- What it does: adds a standard 1/4-28 UNF port to the soft threaded stem of a chromatography column.
- Datum: the stem's shoulder, flat out to 10.5 mm diameter, where the part seats.
- Stem: 5/16-24 UNF (7.94 mm), 12 mm tall. Its thread runs out over the first 2 mm. Its flat tip is the port's floor and must stay exposed to a ferrule 5 mm across.
- Port: 1/4-28 UNF (6.35 mm), with its floor 6.4 to 8.5 mm below the rim.
- A larger cap with a 12.5 mm hole must lift off over this part.
- Loads: finger-tightened fitting, about 0.3 N m, while the other hand holds this part. The proof pressure of 13.5 bar pushes on the ferrule with about 27 N.
- Normally dry; drips of buffer or ethanol, 4 to 40 °C.
- 4,000 needed yearly.

Two female threads in line do the job: the stem fills the lower one, and the fitting enters the upper one. The part is 19.5 mm long, which puts the floor 7.5 mm below the rim. The threads meet 0.3 mm above the stem's tip, so the part seats on the shoulder and never on the tip. The ferrule seals against the stem, and this part stays dry.

Glass-filled polypropylene is stiff enough for walls that thin to about 1.1 mm over the threads, and drips don't harm it. It is injection moulded, with a threaded pin unscrewing from each end.

The first 2 mm is opened to 8.2 mm to clear the stem's run-out.

Ten round ribs give fingers a hold while the fitting is tightened. They measure 11.4 mm across, 0.55 mm a side inside the larger cap's hole. Four side slides form them.

The part in OpenSCAD (millimetres):

```openscad
// Connection cap.

$fn = 96;

DRAFT = 1;  // degrees, on the moulded pieces
SLOPE = tan(DRAFT);
STEM_D = 7.94;
STEM_L = 12;
RUN_OUT = 2;
CONNECTOR_L = 19.5;
CONNECTOR_D = 10.5;
CONNECTOR_TIP_D = 8.6;
WAIST_Z = 10;
TIP_FILLET = 0.4;
RIBS = 10;
RIB_D = 1.2;
OVER_RIBS = 11.4;
RIB_Z = 5.8;
SHORT_RIB_Z = 10;
PIPS_Z = [2.4, 4];
PORT_D = 6.35;
SOCKET_L = STEM_L + 0.3;
PORT_CHAMFER = 0.3;
SKIRT_D = 8.2;  // clears the stem's run-out

RIB_FN = 32;   // facets around a rib
ARC_FN = 360;  // facets per turn along a rib's large arc
eps = 0.01;

r = CONNECTOR_D / 2;
c = PORT_CHAMFER;
step = 360 / RIBS;
rib_r = (OVER_RIBS - RIB_D) / 2;

// Radius of an arc that starts upright and moves in by dx over a height dz
function taper_radius(dx, dz) = (dx * dx + dz * dz) / (2 * dx);

// A round grip rib from height start; it sinks into the connection cap's taper.
module rib(start) {
    dz = CONNECTOR_L - 2 * TIP_FILLET - WAIST_Z;
    R = taper_radius(rib_r - (CONNECTOR_TIP_D - RIB_D) / 2, dz);

    translate([rib_r, 0, start]) {
        sphere(d = RIB_D, $fn = RIB_FN);
        if (start < WAIST_Z)
            cylinder(d = RIB_D, h = WAIST_Z - start + eps, $fn = RIB_FN);
    }
    translate([rib_r - R, 0, WAIST_Z])
        rotate([90, 0, 0])
            rotate_extrude(angle = asin(dz / R), $fn = ARC_FN)
                translate([R, 0])
                    circle(d = RIB_D, $fn = RIB_FN);
}

module body() {
    R = taper_radius(r - CONNECTOR_TIP_D / 2, CONNECTOR_L - WAIST_Z);
    // The tip fillet touches the taper at angle a
    fillet_z = CONNECTOR_L - TIP_FILLET;
    a = asin((fillet_z - WAIST_Z) / (R - TIP_FILLET));
    fillet_x = r - R + (R - TIP_FILLET) * cos(a);

    rotate_extrude()
        polygon(concat(
            [[0, 0], [r, 0]],
            [for (i = [0:16]) [r - R + R * cos(a * i / 16), WAIST_Z + R * sin(a * i / 16)]],
            [for (i = [1:12]) let (t = a + (90 - a) * i / 12)
                [fillet_x + TIP_FILLET * cos(t), fillet_z + TIP_FILLET * sin(t)]],
            [[0, CONNECTOR_L]]
        ));
}

module bore() {
    rotate_extrude()
        polygon([
            [0, -eps],
            [SKIRT_D / 2 + RUN_OUT * SLOPE, -eps],
            [SKIRT_D / 2 + RUN_OUT * SLOPE, 0],
            [SKIRT_D / 2, RUN_OUT],
            [STEM_D / 2, RUN_OUT + c],
            [STEM_D / 2, SOCKET_L],
            [PORT_D / 2, SOCKET_L],
            [PORT_D / 2, CONNECTOR_L - c],
            [PORT_D / 2 + c, CONNECTOR_L],
            [PORT_D / 2 + c, CONNECTOR_L + eps],
            [0, CONNECTOR_L + eps]
        ]);
}

difference() {
    union() {
        body();
        // Eight long ribs with two pips each; two short ones leave a smooth panel in front
        for (i = [0:RIBS - 3])
            rotate([0, 0, (i - 1) * step]) {
                rib(RIB_Z);
                for (z = PIPS_Z)
                    translate([rib_r, 0, z])
                        sphere(d = RIB_D, $fn = RIB_FN);
            }
        for (i = [-3, -2])
            rotate([0, 0, i * step])
                rib(SHORT_RIB_Z);
    }
    bore();
}
```
